This is the hard fingertip of a force-feedback glove. Datum: the end joint; x toward the knuckle, z toward the nail.

- Finger in its knit: 21 mm round at x = 0, 19 × 17.6 mm at x = -20.
- Touch panel round it: 1.5 mm thick, x = -22 to -7, outer faces at y = ±11 and z = -10.3, 1.8 mm holes at x = -14.5, z = 7. Its 10.8 mm neck turns up at x = -32 and back over the nail.
- Nail plane: from x = -26, z = 13, rising 13° rearward. Along it: air collar 0.5 to 10, 12.6 wide, reaching 0.8 deep behind 4.4; coil 4 × 13 × 3.5 centred at 13.4, y = -0.5; two 1.7 mm screws at 9.4, y = ±8.7, drawn to 40 N.
- Brake tape: 9 mm wide, its 7 mm end slotted 3.5 × 3.1, pulls 33 N rearward at x = -4.6, z = 15.
- Sleeve: sewn round the mouth.

Sweat and knocks; 600 a year.

At 600 a year, with hooks and undercuts on several sides, I sinter it in PA12. A mould would need several slides.

The shell is 37 mm long and 26 mm wide, and leaves a floor behind the panel, 2.3 mm thick in the middle and 1.2 mm at the sides, which takes the cells' thrust. The sides are open, so a broad fingertip can swell. The panel's wings hook over barbed studs, and its neck leaves through a window in the tip.

The tape's slot buttons over a 3 mm post with a head nosed 0.8 mm forward, so the pull draws the tape under the nose. 33 N shears the post with 4.7 MPa. A bridge behind it, with a gap 2.3 mm high, keeps the tape down; the end tab passes straight through.

The block on the nail has a pocket for the coil with 0.6 mm of clearance, a step for the collar, and 1.35 mm pilots for the screws. A groove under the mouth, 0.25 mm deep, takes the sleeve's seam. Over the nail the block fills this groove for 22 mm, and the groove alone would leave the seam no hold there. So four 1.2 mm stitch holes, at x = -4, y = ±6 and ±8.5, run through the block straight down into the mouth, on both sides of the tape.

The part in CadQuery (millimetres):

```python
"""Thimble."""

import math
import cadquery as cq

FINGER_R = 10.5
THIMBLE_L, THIMBLE_HALF, THIMBLE_HIGH, THIMBLE_NOSE, THIMBLE_FULL = 37, 13, 12.6, 14, 2.4
BLOCK_HALF, BLOCK_L, BRIDGE_L, RIM_X, TIP_FULL = 11, 17, 2.5, -2.6, 3.1
STITCH_HOLES, STITCH_D = ((-4, -8.5), (-4, -6), (-4, 6), (-4, 8.5)), 1.2
SIDE_WINDOW = ((-23, -0.5), (-17, 4), (-3, 5.5), (-3, -6.5), (-15, -6))
SIDE_RECESS = ((-28, 16), (-25, 5), (-25.5, -2), (-17, -5), (-3, -5), (-3, 16))
NAIL_SLOPE = math.radians(13)
NAIL = cq.Plane(
    origin=(-26, 0, 13),
    xDir=(math.cos(NAIL_SLOPE), 0, math.sin(NAIL_SLOPE)),
    normal=(-math.sin(NAIL_SLOPE), 0, math.cos(NAIL_SLOPE)),
)  # the top of the thimble's block
CAP_GAP = 3.5
CAP_SCREWS = ((9.4, -8.7), (9.4, 8.7))
CAP_SEAT = CAP_GAP + 0.6
CAP_SCREW_L = 8
SMALL_PILOT = 1.35
POST_X, POST_Z, POST_D, POST_NOSE, POST_BARB = -4.6, 15, 3, 0.8, 0.5
BRIDGE_GAP, BRIDGE_T, TAB_ROOM = 2.3, 1.3, 6.2  # the tendon's tab passes straight under the bridge and over the post, and has room ahead to clear its nose
BRIDGE_TOP = POST_Z + BRIDGE_GAP + BRIDGE_T
SENSOR, SENSOR_AT = (4, 13, 3.5), (13.4, -0.5)  # potted three-axis coil
PANEL_T = 1.5
PANEL_X = -14.5
PANEL_L = 15
PANEL_FLOOR = -10.3
NECK_W = 10.8
FOLD_R = 2.5
WING_TOP = 9.3
STUD_Z = 7
STUD_D = 1.8
SLOPE = 4.5
NECK_END = 4.2
COLLAR_FROM = 0.5
COLLAR_TO = 10
COLLAR_W = 12.6
COLLAR_SUNK = 0.8
NECK_TOP = NAIL.toWorldCoords((-1.5, 0, PANEL_T))
NECK = ((PANEL_X, PANEL_FLOOR), (-25, PANEL_FLOOR), (-32, -2.5), (-32, 6), (NECK_TOP.x, NECK_TOP.z))
PLAY = 0.2
FIT = 0.6
TENDON_T = 0.3
TAB_T = 0.2
SQUEEZE = 0.2


def block(xs, ys, zs, plane="XY"):
    """A box between the given faces; a single number is a width about the middle."""
    (x0, x1), (y0, y1), (z0, z1) = (sorted(v) if isinstance(v, tuple) else (-v / 2, v / 2) for v in (xs, ys, zs))
    return (
        cq.Workplane(plane)
        .workplane(offset=z0)
        .moveTo((x0 + x1) / 2, (y0 + y1) / 2)
        .rect(x1 - x0, y1 - y0)
        .extrude(z1 - z0)
    )


def oval(x, half, high, full, step):
    """A closed section that is fuller than an ellipse."""
    points = []
    for a in map(math.radians, range(90, 450, step)):
        reach = (abs(math.cos(a)) ** full + abs(math.sin(a)) ** full) ** (-1 / full)
        points.append(cq.Vector(x, half * reach * math.cos(a), high * reach * math.sin(a)))
    edge = cq.Edge.makeSpline(points, periodic=True, parameters=list(range(len(points) + 1)))
    return cq.Wire.assembleEdges([edge])


def ring(x, f):
    return oval(x, THIMBLE_HALF * f, THIMBLE_HIGH * f, THIMBLE_FULL, 15)


def finger_end(less):
    """The last of the sleeve's closed end: round at the joint, then as flat as the panel that it lies in."""
    half, high, mouth, nose = BLOCK_HALF - PANEL_T - 0.02 - less, -PANEL_FLOOR - PANEL_T - 0.02 - less, FINGER_R - less, -20
    squarer = TIP_FULL - 2 + less / 5  # keeps the knit's thickness even round the corners
    rows = []
    for x in range(0, nose - 1, -1):
        t = min(max(-x / 7, 0), 1)
        t = t * t * (3 - 2 * t)
        rows.append((x, mouth + (half - mouth) * t, mouth + (high - mouth) * t, 2 + squarer * t))
    for a in map(math.radians, range(7, 85, 7)):
        rows.append((nose - high * math.sin(a), half * math.cos(a), high * math.cos(a), 2 + squarer * math.cos(a)))
    return cq.Workplane(obj=cq.Solid.makeLoft([oval(*row, 10) for row in rows]))


nose = [(THIMBLE_NOSE - THIMBLE_L - THIMBLE_NOSE * math.cos(a), math.sin(a)) for a in map(math.radians, range(6, 91, 12))]
barrel = [((THIMBLE_NOSE - THIMBLE_L) * (1 - k / 7), 1) for k in range(1, 8)]
front, rear = NAIL.origin, NAIL.toWorldCoords((BLOCK_L, 0, 0))
panel_from, panel_to = PANEL_X - PANEL_L / 2 - 0.3, PANEL_X + PANEL_L / 2 + 0.3
half = BLOCK_HALF

part = cq.Workplane(obj=cq.Solid.makeLoft([ring(x, f) for x, f in nose + barrel]))

# the sleeve's seam lies in this groove
groove = cq.Solid.extrudeLinear(ring(RIM_X, 1.1), [ring(RIM_X, 0.98)], cq.Vector(-0.6, 0, 0))
part = part.cut(cq.Workplane(obj=groove))

part = part.union(
    cq.Workplane("XZ")
    .polyline([(front.x, 4), (-1, 4), (-1, POST_Z - 2), (rear.x + 0.9, POST_Z - 2), (rear.x, rear.z), (front.x, front.z)])
    .close()
    .extrude(half, both=True)
)
for start in (half, -half - 5):
    part = part.cut(
        cq.Workplane("XZ").workplane(offset=start).polyline(SIDE_RECESS).close().extrude(5).edges("|Y").fillet(1.5)
    )

# the bridge that keeps the tendon down
part = part.union(block((-BRIDGE_L, 0), 2 * (half + 0.9), (3.5, BRIDGE_TOP)).edges("|X").fillet(2))
part = part.union(block((rear.x, -BRIDGE_L), 8, (POST_Z - 2, POST_Z)))
part = part.cut(
    cq.Workplane("XY", origin=(POST_X, 0, POST_Z))
    .polyline([(-TAB_ROOM, -4), (0, -5), (14, -5), (14, 5), (0, 5), (-TAB_ROOM, 4)])
    .close()
    .extrude(BRIDGE_GAP)
)

# The tendon pulls toward x, which draws the end of its slot under the post's nose.
neck = TENDON_T + TAB_T + PLAY
part = part.union(cq.Workplane("XY", origin=(POST_X, 0, POST_Z - 0.5)).circle(POST_D / 2).extrude(neck + 0.8 + 0.5))
part = part.union(cq.Workplane("XY", origin=(POST_X - POST_NOSE, 0, POST_Z + neck)).circle(POST_D / 2).extrude(0.8))

# room for the finger and its panel
part = part.cut(finger_end(-0.05))
trough = ((-half, PANEL_FLOOR + SLOPE), (SLOPE - half, PANEL_FLOOR), (half - SLOPE, PANEL_FLOOR), (half, PANEL_FLOOR + SLOPE))
part = part.cut(
    cq.Workplane("YZ")
    .workplane(offset=panel_from)
    .polyline([(-half - 0.05, 3), *((y * 1.005, z) for y, z in trough), (half + 0.05, 3)])
    .close()
    .extrude(panel_to - panel_from)
    .edges("|X")
    .fillet(FOLD_R - 0.3)
)
part = part.cut(
    cq.Workplane("XZ")
    .polyline([*NECK, (front.x - 0.3, 2)])
    .close()
    .extrude(NECK_W / 2 + 0.3, both=True)
    .edges("|Y")
    .fillet(0.5)
)
part = part.cut(block((-THIMBLE_L, front.x - 1), NECK_W + 2, (6.5, 16)))  # the neck's window
part = part.cut(cq.Workplane("XZ").polyline(SIDE_WINDOW).close().extrude(20, both=True).edges("|Y").fillet(2))
part = part.cut(block((-5, 1), 40, (-2.5, 3)))
part = part.cut(block((panel_from, panel_to), 40, (0, STUD_Z - 1.5)))

for side in (1, -1):  # the wings hook on studs
    part = part.cut(
        block((panel_from + 1.5, panel_to - 1.5), (side * (half - PANEL_T + 0.04), side * 20), (0, WING_TOP + 0.4))
    )
    foot = half - PANEL_T
    stud = [
        (0, foot - 0.5),
        (STUD_D / 2, foot - 0.5),
        (STUD_D / 2, foot + PANEL_T),
        (STUD_D / 2 + POST_BARB, foot + PANEL_T),
        (STUD_D / 2 - 0.2, foot + PANEL_T + 1),
        (0, foot + PANEL_T + 1),
    ]
    part = part.union(
        cq.Workplane("XY", origin=(PANEL_X, 0, STUD_Z))
        .polyline([(r, side * y) for r, y in stud])
        .close()
        .revolve(360, (0, 0, 0), (0, 1, 0))
    )

part = part.union(block((COLLAR_FROM, NECK_END), NECK_W, (0, SQUEEZE / 2), NAIL))  # the land under the neck's ports
part = part.cut(block((NECK_END - PLAY, COLLAR_TO + PLAY), COLLAR_W + FIT, (-COLLAR_SUNK - FIT / 2, 1), NAIL))
part = part.cut(
    cq.Workplane(NAIL)
    .workplane(offset=-SENSOR[2])
    .moveTo(*SENSOR_AT)
    .rect(SENSOR[0] + FIT, SENSOR[1] + FIT)
    .extrude(SENSOR[2] + 1)
)
part = part.cut(
    cq.Workplane(NAIL).pushPoints(CAP_SCREWS).circle(SMALL_PILOT / 2).extrude(CAP_SEAT - CAP_SCREW_L - 0.6)
)
# the sleeve is sewn through these where the block fills the seam's groove
part = part.cut(cq.Workplane("XY").pushPoints(STITCH_HOLES).circle(STITCH_D / 2).extrude(POST_Z))

result = part
```
